Our grinding robot has a parallel gripper with two opposed jaws, and each needs a finger. Together they hold a 16 mm steel rod on the gripper's centreline, pointing away from it.

Measure from the centreline and from the jaw's face. With the rod gripped, the jaw's face spans 36 to 96 mm from the centreline and is 40 mm wide. Its two M10 threads, 18 mm deep, lie at 82 mm, 10 mm to either side of the middle. The rod's end stands 77 mm out from the face. Each jaw presses with 3 kN.

Other workpieces will be held by inserts, clamped to the finger with two hand knobs, one at each side; these have M8 studs 16 mm long. Grinding dust and coolant are everywhere. We need 800 a year, and every gram counts against payload.

The finger is milled from flat bar 40 mm thick, as wide as the jaw. Nearly all of its shape is one side view, cut in a single pass round.

It leans inward from the jaw to the rod and ends 115 mm out. A 90° vee is to centre the rod and touch it along two lines; measured along the jaw's travel, these lie 5.66 mm from the centreline. So the gripping faces come in to 4 mm from the centreline (`FINGER_FACE`). At 6 mm the vee's flanks would end 0.34 mm short of those lines, and the rod would bear on two sharp edges that wear and mark it. Faces at 4 mm still leave 8 mm between the fingers, so they never meet before the rod is tight.

The screws lie near the jaw's outer end, so the 22 mm foot carries most. 3 kN acting 97 mm out makes 290 N m. Across the two screw holes only 18 mm of width is left, and the stress can reach 200 MPa. The stem, about 30 mm deep, sees under 40.

That settles the material: 7075-T6 yields near 500 MPa, whereas 6061 at about 275 would leave little for repeated gripping. Steel would weigh nearly three times as much.

One M8 thread right through the stem takes both knobs.

CAD program (build123d, mm):

```python
"""Finger."""

import math
from collections import namedtuple
from build123d import *

UP = Vector(0, 0, 1)
LEFT = Vector(0, 1, 0)
ORIGIN = Vector(0, 0, 0)
CUT = Mode.SUBTRACT
Thread = namedtuple("Thread", "pitch core clear head counterbore key")
METRIC = {
    3: Thread(0.5, 2.5, 3.4, 5.5, 6.5, 2.5),
    4: Thread(0.7, 3.3, 4.5, 7, 8, 3),
    5: Thread(0.8, 4.2, 5.5, 8.5, 10, 4),
    6: Thread(1, 5, 6.6, 10, 11, 5),
    8: Thread(1.25, 6.8, 9, 13, 14.5, 6),
    10: Thread(1.5, 8.5, 11, 16, 17.5, 8),
    12: Thread(1.75, 10.2, 13.5, 18, 20, 10),
    16: Thread(2, 14, 17.5, 24, 26, 14),
    20: Thread(2.5, 17.5, 22, 30, 33, 17),
}
LEAD = 0.8  # lead-in chamfer
CORD_GROOVE = 4
CORD_DEPTH = 2.4
CIRCLIPS, CLIP_PLAY = {52: (2, 4.7, 55), 95: (2, 6.8, 98.5)}, 0.15
Seat = namedtuple("Seat", "name at out d depth fit lead", defaults=(True, LEAD))
Spigot = namedtuple("Spigot", "name at out d height foot")
Groove = namedtuple("Groove", "name at out d")  # for an O-ring in a face
Recess = namedtuple("Recess", "name at out bore")  # for a circlip, from "at" outward
Holes = namedtuple("Holes", "name at out d depth tap through head sunk cone ream", defaults=(0, True, 0, 0, False, False))


def tapped(name, at, out, m, depth, through=False):
    return Holes(name, [Vector(p) for p in at], out, METRIC[m].core, depth, m, through)


def clear(name, at, out, m, depth, sunk=0, cone=False):
    """Clearance holes, counterbored to "sunk" or countersunk."""
    head = 2.24 * m if cone else METRIC[m].counterbore * bool(sunk)
    return Holes(name, [Vector(p) for p in at], out, METRIC[m].clear, depth, 0, True, head, sunk, cone)


def drilled_depth(holes):
    if holes.through:
        return holes.depth
    return holes.depth + (3 * METRIC[holes.tap].pitch if holes.tap else 2)


def facing(at, out, turn=0):
    """A place whose z points along out; its y is up, or to the left where out is upright."""
    side = UP.cross(out) if abs(out.Z) < 0.9 else LEFT.cross(out)
    return Plane(Vector(at), side, out).location * Rot(0, 0, turn)


def box(x0, y0, x1, y1, r=0):
    return [(x0, y0, r), (x1, y0, r), (x1, y1, r), (x0, y1, r)]


def corners(points):
    """For each corner (x, y[, radius]): where its round begins, its middle, where it ends, and its centre."""
    out = []
    for before, here, after in zip(points[-1:] + points[:-1], points, points[1:] + points[:1]):
        p, r = Vector(*here[:2]), here[2] if len(here) > 2 else 0
        if not r:
            out.append((p, None, p, None))
            continue
        u, v = (Vector(*before[:2]) - p).normalized(), (Vector(*after[:2]) - p).normalized()
        half, inward = math.acos(u.dot(v)) / 2, (u + v).normalized()
        centre = p + inward * (r / math.sin(half))
        out.append((p + u * (r / math.tan(half)), centre - inward * r, p + v * (r / math.tan(half)), centre))
    return out


def outline(points):
    edges, turns = [], corners(points)
    for (a, mid, b, _), (following, *_) in zip(turns, turns[1:] + turns[:1]):
        if mid is not None:
            edges.append(Edge.make_three_point_arc(a, mid, b))
        if (following - b).length > 1e-6:
            edges.append(Edge.make_line(b, following))
    return Face(Wire(edges))


def prism(plane, points, length, draft, edge, mode):
    sketch, way = plane * outline(points), plane.z_dir * math.copysign(1, length)
    if sketch.normal_at().dot(way) < 0:
        sketch = plane * outline(points[::-1])
    with BuildPart(mode=Mode.PRIVATE) as piece:
        extrude(sketch, abs(length), dir=way, taper=draft)
        if edge:
            fillet(piece.faces().sort_by(Axis(ORIGIN, way))[-1].edges(), edge)
    add(piece.part, mode=mode)


def upright(points, z0, z1, draft=0, edge=0, mode=Mode.ADD):
    """Extrudes a plan (x, y) from z0 to z1, with draft and a rounded far edge."""
    prism(Plane.XY.offset(z0), points, z1 - z0, draft, edge, mode)


def across(points, y0, y1, draft=0, edge=0, mode=Mode.ADD):
    """Extrudes a side view (x, z) from y0 to y1."""
    prism(Plane.XZ.offset(-y0), points, y0 - y1, draft, edge, mode)


def spun(profile, at=ORIGIN, out=UP):
    """The solid of a half section (radius, height[, round]) about an axis."""
    return facing(at, out) * Solid.revolve(Plane.XZ * outline(profile), 360, Axis.Z)


def turned(profile, at=ORIGIN, out=UP, mode=Mode.ADD):
    add(spun(profile, at, out), mode=mode)


def disc(d, z0, z1, at=ORIGIN, out=UP, mode=Mode.ADD):
    turned(box(0, z0, d / 2, z1), at, out, mode)


def hole_section(holes):
    r, deep = holes.d / 2, drilled_depth(holes)
    mouth = holes.tap / 2 or r
    if holes.cone:
        top = [(holes.head / 2, 1), (holes.head / 2, 0), (r, r - holes.head / 2)]
    elif holes.head:
        top = [(holes.head / 2, 1), (holes.head / 2, -holes.sunk), (r, -holes.sunk)]
    else:
        top = [(mouth, 1)]
    if holes.through:
        return [(0, 1), *top, (mouth, -deep - 0.5), (0, -deep - 0.5)]
    thread = [(mouth, -holes.depth), (r, -holes.depth)] if holes.tap else []
    return [(0, 1), *top, *thread, (r, -deep), (0, -deep - 0.36 * r)]


def machine(features):
    """Cuts seats, spigots, grooves and holes into the piece being built."""
    for f in features:
        if isinstance(f, Seat):
            r, lead = f.d / 2, f.lead * f.fit
            mouth = [(r + lead, 0.2), (r + lead, 0), (r, -lead)] if lead else [(r, 0.2)]
            turned([(0, 0.2), *mouth, (r, -f.depth), (0, -f.depth)], f.at, f.out, CUT)
        elif isinstance(f, Spigot):
            r = f.d / 2
            turned([(r - LEAD, 0), (r, -LEAD), (r, -f.height), (f.foot / 2, -f.height), (f.foot / 2, 0)], f.at, f.out, CUT)
        elif isinstance(f, Groove):
            turned(box((f.d - CORD_GROOVE) / 2, -CORD_DEPTH, (f.d + CORD_GROOVE) / 2, 0.2), f.at, f.out, CUT)
        elif isinstance(f, Recess):
            t, _, d = CIRCLIPS[f.bore]
            disc(d, 0, t + CLIP_PLAY, f.at, f.out, CUT)
    for f in features:
        if isinstance(f, Holes):
            add([spun(hole_section(f), p, f.out) for p in f.at], mode=CUT)


FINGER_W = 40
ROD_D = 16
FINGER_SCREWS, FINGER_FOOT, FINGER_FACE, FINGER_L, GRIP_L = [(82, -10), (82, 10)], 22, 4, 115, 36  # the face lies inside the rod's contact lines, at 5.66
VEE_X = ROD_D / 2 * math.sqrt(2)  # the bottom of the 90 degree groove that takes the rod
FINGER_SIDE = [(40, 0), (96, 0), (96, FINGER_FOOT), (68, FINGER_FOOT, 6.5), (65, 47, 20), (28, FINGER_L, 4), (FINGER_FACE, FINGER_L), (FINGER_FACE, FINGER_L - GRIP_L), (34, 56, 15)]
KNOB_AT = (50, 42)
FINGER_CUTS = [clear("screws", [(x, FINGER_FOOT, -y) for x, y in FINGER_SCREWS], LEFT, 10, FINGER_FOOT), tapped("knobs", [(*KNOB_AT, FINGER_W / 2)], UP, 8, FINGER_W, True)]

with BuildPart() as finger:
    upright(FINGER_SIDE, -FINGER_W / 2, FINGER_W / 2)
    across([(VEE_X, 0), (0, VEE_X), (0, -VEE_X)], FINGER_L - GRIP_L - 10, FINGER_L, mode=CUT)
    machine(FINGER_CUTS)

result = finger.part
```
